This piece catches resist leaking from a pump head and four valves, a 10 ml stroke at worst, and shows it to a sensor; 800 a year, earthed. On the case's base sheet, with x from the front and y from mid-width, the room is x 0 to 149 and y ±29, less a post (x up to 11, y below -18.5), cover lugs with their screws (x 21 to 36, beyond y ±22) and a hose fitting 3 mm above the sheet (x from 131, y 15 to 23). M3 screws come from below at (81, 9) and (131, 9), and at (81, -16) and (131, -13.5) into the head's legs, 4.5 mm up, over x 68 to 88 and 124 to 144, y -19 to -7; the leak sensor sits at (24, 9), its window 2.7 mm below its foot, and a 10 mm cable clip at (68, 23.5).

The legs' height sets the tray at 4.5 mm. With a 1.5 mm floor, 3 mm of depth remain, and the floor's 6,480 mm² then hold 6,480 x 3 = 19 ml, nearly twice the worst leak. To reach that area the tray fills the room from x 1 to 148 and y -28.5 to 28.5, with bays round post, lugs and hose fitting.

It is milled from flat bar of aluminium 6061, since islands must rise from the floor, and anodised with masked places for the earth.

- **Screws:** every hole opens at rim height, on an island or a widened rim, so collected resist can't run out through it.
- **Plinths:** the head stands on two islands of 12 x 10 mm. Its legs overhang them on three sides, so drips fall clear of the screws there.
- **Sensor:** its boss rises 3 mm from the floor, which leaves 3 - 2.7 = 0.3 mm under the window. Resist is drawn into so narrow a gap.

CAD program (FreeCAD, mm):

```python
"""Drip tray. Keeps a leak from the air logic and from the track below, and gathers it at the leak sensor"""

import math
import FreeCAD as App
import Part
from FreeCAD import Vector

CLEAR_M3 = 3.4
EASED = 3.8
LEAD_CLIP_W = 10
TRAY_CLIP = (68, 23.5)
TRAY_X, TRAY_END, TRAY_Y, TRAY_T, TRAY_WALL, TRAY_R = 1, 148, 28.5, 4.5, 1.5, 3.5
BAR_BAY_Y, LUG_BAY_X, LUG_BAY_Y = -18, (20.5, 36.5), 21
SUPPLY_BAY_X, SUPPLY_BAY_Y = 128, 14.5
TRAY_BOSS, TRAY_SCREW_Y = 8, 9
PLINTH_X, PLINTH_Y, PLINTH_SIZE = 27, -15, (12, 10, 2)  # the head's legs overhang these islands, and drip clear of their screws
LEAK_BOSS = (24, 9)
HEAD_X = 106
LEG_X = 25
HOUSING_FEET = [(-LEG_X, -16), (LEG_X, -13.5)]  # x from the head's middle, y in the case


def rounded_prism(corners, radius, z, height):
    """A prism on a right-angled outline, with every corner rounded."""
    points = [Vector(x, y, z) for x, y in corners]
    arcs = []
    for i, corner in enumerate(points):
        back = (points[i - 1] - corner).normalize()
        ahead = (points[(i + 1) % len(points)] - corner).normalize()
        middle = corner + (back + ahead) * (radius * (1 - math.sqrt(0.5)))
        arcs.append((corner + back * radius, middle, corner + ahead * radius))
    edges = []
    for i, (start, middle, end) in enumerate(arcs):
        edges.append(Part.Arc(start, middle, end).toShape())
        edges.append(Part.LineSegment(end, arcs[(i + 1) % len(arcs)][0]).toShape())
    return Part.Face(Part.Wire(edges)).extrude(Vector(0, 0, height))


def tray_outline():
    """Bays clear the air port bar, the covers' two front lugs and the manifold's supply fitting."""
    lug_front, lug_rear = LUG_BAY_X
    corners = [(TRAY_X, BAR_BAY_Y), (lug_rear, BAR_BAY_Y), (lug_rear, -TRAY_Y),
               (TRAY_END, -TRAY_Y), (TRAY_END, SUPPLY_BAY_Y), (SUPPLY_BAY_X, SUPPLY_BAY_Y), (SUPPLY_BAY_X, TRAY_Y),
               (lug_rear, TRAY_Y), (lug_rear, LUG_BAY_Y), (lug_front, LUG_BAY_Y), (lug_front, TRAY_Y), (TRAY_X, TRAY_Y)]
    return rounded_prism(corners, TRAY_R, 0, TRAY_T)


def tray_hollow():
    """Every screw, and the lead's clip, stands on a boss as high as the rim."""
    x, y = TRAY_SCREWS[1]
    boss_x, boss_y = x + TRAY_BOSS / 2, y - TRAY_BOSS / 2
    left, right = TRAY_X + TRAY_WALL, TRAY_END - TRAY_WALL
    front, back = -TRAY_Y + TRAY_WALL, TRAY_Y - TRAY_WALL
    lug_front, lug_rear = LUG_BAY_X[0] - TRAY_WALL, LUG_BAY_X[1] + TRAY_WALL
    bar_y, lug_y = BAR_BAY_Y + TRAY_WALL, LUG_BAY_Y - TRAY_WALL
    supply_x, supply_y = SUPPLY_BAY_X - TRAY_WALL, SUPPLY_BAY_Y - TRAY_WALL
    clip_left, clip_right = TRAY_CLIP[0] - LEAD_CLIP_W / 2, TRAY_CLIP[0] + LEAD_CLIP_W / 2
    clip_y = TRAY_CLIP[1] - LEAD_CLIP_W / 2
    corners = [(left, bar_y), (lug_rear, bar_y), (lug_rear, front), (right, front),
               (right, supply_y), (boss_x, supply_y), (boss_x, boss_y), (supply_x, boss_y), (supply_x, back),
               (clip_right, back), (clip_right, clip_y), (clip_left, clip_y), (clip_left, back),
               (lug_rear, back), (lug_rear, lug_y), (lug_front, lug_y), (lug_front, back), (left, back)]
    hollow = rounded_prism(corners, TRAY_R, TRAY_WALL, TRAY_T)
    for x, y in (TRAY_SCREWS[0], LEAK_BOSS):
        hollow = hollow.cut(Part.makeCylinder(TRAY_BOSS / 2, TRAY_T, Vector(x, y, TRAY_WALL)))
    length, width, radius = PLINTH_SIZE
    for x in (HEAD_X - PLINTH_X, HEAD_X + PLINTH_X):
        x0, x1 = x - length / 2, x + length / 2
        y0, y1 = PLINTH_Y - width / 2, PLINTH_Y + width / 2
        hollow = hollow.cut(rounded_prism([(x0, y0), (x1, y0), (x1, y1), (x0, y1)], radius, TRAY_WALL, TRAY_T))
    return hollow


def drip_tray_holes():
    holes = []
    # tray and sensor screws
    r, mouth = 3 / 2, EASED / 2
    for x, y in (*TRAY_SCREWS, LEAK_BOSS):
        cone = Part.makeCone(mouth, r, mouth - r, Vector(x, y, 0))
        holes.append(cone.fuse(Part.makeCylinder(r, TRAY_T - (mouth - r), Vector(x, y, mouth - r))))
    # foot screws
    for x, y in FOOT_SCREWS:
        holes.append(Part.makeCylinder(CLEAR_M3 / 2, TRAY_T, Vector(x, y, 0)))
    return holes


FOOT_SCREWS, TRAY_SCREWS = [(HEAD_X + x, y) for x, y in HOUSING_FEET], [(HEAD_X + x, TRAY_SCREW_Y) for x in (-LEG_X, LEG_X)]

part = tray_outline().cut(tray_hollow())
for hole in drip_tray_holes():
    part = part.cut(hole)

result = part.removeSplitter()
Part.show(result)
```
